Please design the front arm of a quadcopter. Each craft has one on the left and one on the right, so 4,000 a year. Positions are for the left one, in mm from the point midway between the motors, nose to −x, left −y.

The motor stands at (−68.8, −89.6) on four M3 screws on a 16 mm circle, set at 45 degrees to a line 58 degrees off the craft's centreline. It lifts with 15 N. The root is clamped between two flat plates, whose edge is about 75 mm from the motor, by M3 screws at (−31, −12.5) and (−5.5, −20.5). The rear arm shares the second screw and meets this one at x = −5.5.

The root fits round a soft carrier centred at (−5.5, 0): 31.6 mm square before the root squeezes it, with 4.6 mm radius lobes at the corners of a 30.5 mm square. A lead guard with a 7 mm channel is taped on top, from 21 to 72 mm inboard of the motor. Up to 6 mm of thickness is available. Crashes are frequent, and light weight matters.

A flat arm with plain through-holes can be turned over to serve the other side, so one routed shape covers all 4,000. I use 7075-T6, 5 mm thick, for its high yield strength.

The root's edge follows the carrier's square and one lobe, which locates the arm. The shared screw gets half a hole at x = −5.5, so either arm can leave without the other.

Weight comes out where bending is low or the guard hides it: a cross-shaped window under the motor, a hexagon at the tip and three slots along the arm. The slots are 5 mm wide at most, so the guard's walls still stand on metal.

The weakest sections are beside the first two slots. At 35 mm from the motor, about 4.9 mm of width is left, which at full thrust sees 15 × 35 / (4.9 × 5² / 6) = 26 MPa, against a yield near 500. A hard crash will still bend it for good.

The model, in FreeCAD:

```python
"""Front arm, the left one, drawn with its underside on z = 0. On the craft it lies ARM_Z higher, and guard_place gives the guard's place there."""

import FreeCAD as App
import Part
from FreeCAD import Vector
from math import cos, radians, sin, tan

DIAGONAL, DIAGONAL_ANGLE = 226, 52.5
MOTOR_X, MOTOR_Y = DIAGONAL / 2 * cos(radians(DIAGONAL_ANGLE)), DIAGONAL / 2 * sin(radians(DIAGONAL_ANGLE))
FRONT_ARM_ANGLE, REAR_ARM_ANGLE = 58, 50
PLATE_T, ARM_T = 2, 5
LOWER_Z = 7.5
ARM_Z = LOWER_Z + PLATE_T
DECK_Z = ARM_Z + ARM_T
M3_CLEAR = 3.2
STACK_X = -5.5
ROOT_REACH, ROOT_Y = 25.5, 12.5
FRONT_ROOT, REAR_ROOT, SIDE_SCREW = (STACK_X - ROOT_REACH, ROOT_Y), (STACK_X + ROOT_REACH, ROOT_Y), (STACK_X, 20.5)
PLATE_R = 2
MOTOR_PAD = [(-19, 4.9, 14), (-8, 10.5), (9, 10.2), (12.5, 5.9), (17.8, 5.8), (21.7, 0)]
MOTOR_PCD, TIP_HEX_U, TIP_HEX_R, ARM_WINDOW_R = 16, 15, 3.7, 1.7
MOTOR_WINDOW = [(-15.5, 2.5), (-2.5, 2.5), (-2.5, 7.8), (2.5, 7.8), (2.5, 2.5), (9, 2.5)]  # under the motor and its leads' sleeve
ARM_SLOTS = [(-1, -15, 5, 4.6), (-17.5, -32, 4.2, 3.6), (-34.5, -50, 3.6, 3.6)]  # under the wire guard and along it, from, to and both widths
ARM_ROOT = [(0.1, 27, 0.5), (0.1, 15.7, 0.5), (9.5, 15.7), (15.25, 21.45, 4.3), (21.45, 15.25, 4.3), (17.5, 11.3), (17.5, 7.5), (30, 7.5)]  # keyed on the stack carrier's lobe and flange
FRONT_ARM_EDGES = [(-37, -21, 20), (-43, -46, 90)], [(-17.5, -27, 18)]
REAR_ARM_EDGES = [(25, -21, 20), (31.5, -38, 60)], [(5, -27, 20)]
GUARD_FROM = -21
FRONT_GUARD, REAR_GUARD = (0.7, -2), (-0.1, 1)  # shift and turn, with which a left guard follows its arm


def outline(points, radius, z=0):
    """A polygon with round corners; a third number in a point is that corner's own radius."""
    corners = []
    for before, here, after in zip(points[-1:] + points[:-1], points, points[1:] + points[:1]):
        p, r = Vector(here[0], here[1], z), here[2] if len(here) > 2 else radius
        a = (Vector(before[0], before[1], z) - p).normalize()
        b = (Vector(after[0], after[1], z) - p).normalize()
        half = a.getAngle(b) / 2
        corners.append((p + a * (r / tan(half)), p + (a + b).normalize() * (r / sin(half) - r), p + b * (r / tan(half))))
    edges = []
    for corner, following in zip(corners, corners[1:] + corners[:1]):
        edges.append(Part.Arc(*corner).toShape())
        edges.append(Part.LineSegment(corner[-1], following[0]).toShape())
    return Part.Face(Part.Wire(edges))


def flipped(points):
    return [(p[0], -p[1], *p[2:]) for p in points]


def whole(half):
    """A symmetric outline from its right half."""
    return half + flipped([p for p in half if p[1]])[::-1]


def polar(r, angle, centre=(0, 0)):
    return centre[0] + r * cos(radians(angle)), centre[1] + r * sin(radians(angle))


def hexagon(x, r):
    return [polar(r, 60 * k, (x, 0)) for k in range(6)]


def arm_place(fore, side):
    """Origin on the floor under a motor, x outward along its arm. fore and side are -1 for front and left."""
    angle = 180 - FRONT_ARM_ANGLE if fore < 0 else REAR_ARM_ANGLE
    return App.Placement(Vector(fore * MOTOR_X, side * MOTOR_Y, 0), App.Rotation(Vector(0, 0, 1), side * angle))


def guard_place(fore, side):
    """Origin on the arm's top face, at the wire guard's outer end."""
    shift, turn = FRONT_GUARD if fore < 0 else REAR_GUARD
    return arm_place(fore, side) * App.Placement(Vector(GUARD_FROM, -side * shift, DECK_Z), App.Rotation(Vector(0, 0, 1), -side * turn))


MOTOR_HOLES = [polar(MOTOR_PCD / 2, 45 + 90 * k) for k in range(4)]


def arm_spots(fore, points):
    """Points given along and across the left arm, in the frame's coordinates."""
    place = arm_place(fore, -1)
    spots = []
    for p in points:
        v = place.multVec(Vector(p[0], p[1], 0))
        spots.append((v.x, v.y, *p[2:]))
    return spots


def arm_outline(fore):
    outer, inner = FRONT_ARM_EDGES if fore < 0 else REAR_ARM_EDGES
    root = [(STACK_X + fore * p[0], -p[1], *p[2:]) for p in ARM_ROOT]
    return root + outer + arm_spots(fore, whole(MOTOR_PAD))[::fore] + inner


fore = -1
up = Vector(0, 0, ARM_T)

blank = outline(arm_outline(fore), PLATE_R).extrude(up)
cutters = []
for window in (hexagon(TIP_HEX_U, TIP_HEX_R), whole(MOTOR_WINDOW)):
    cutters.append(outline(arm_spots(fore, window), ARM_WINDOW_R).extrude(up))
for start, end, w0, w1 in ARM_SLOTS:
    slot = outline(whole([(end, w1 / 2), (start, w0 / 2)]), ARM_WINDOW_R, -DECK_Z).extrude(up)
    cutters.append(slot.transformed(guard_place(fore, -1).toMatrix()))
for x, y in arm_spots(fore, MOTOR_HOLES) + flipped([FRONT_ROOT if fore < 0 else REAR_ROOT, SIDE_SCREW]):
    cutters.append(Part.makeCylinder(M3_CLEAR / 2, ARM_T, Vector(x, y, 0)))

result = blank.cut(cutters)
Part.show(result)
```
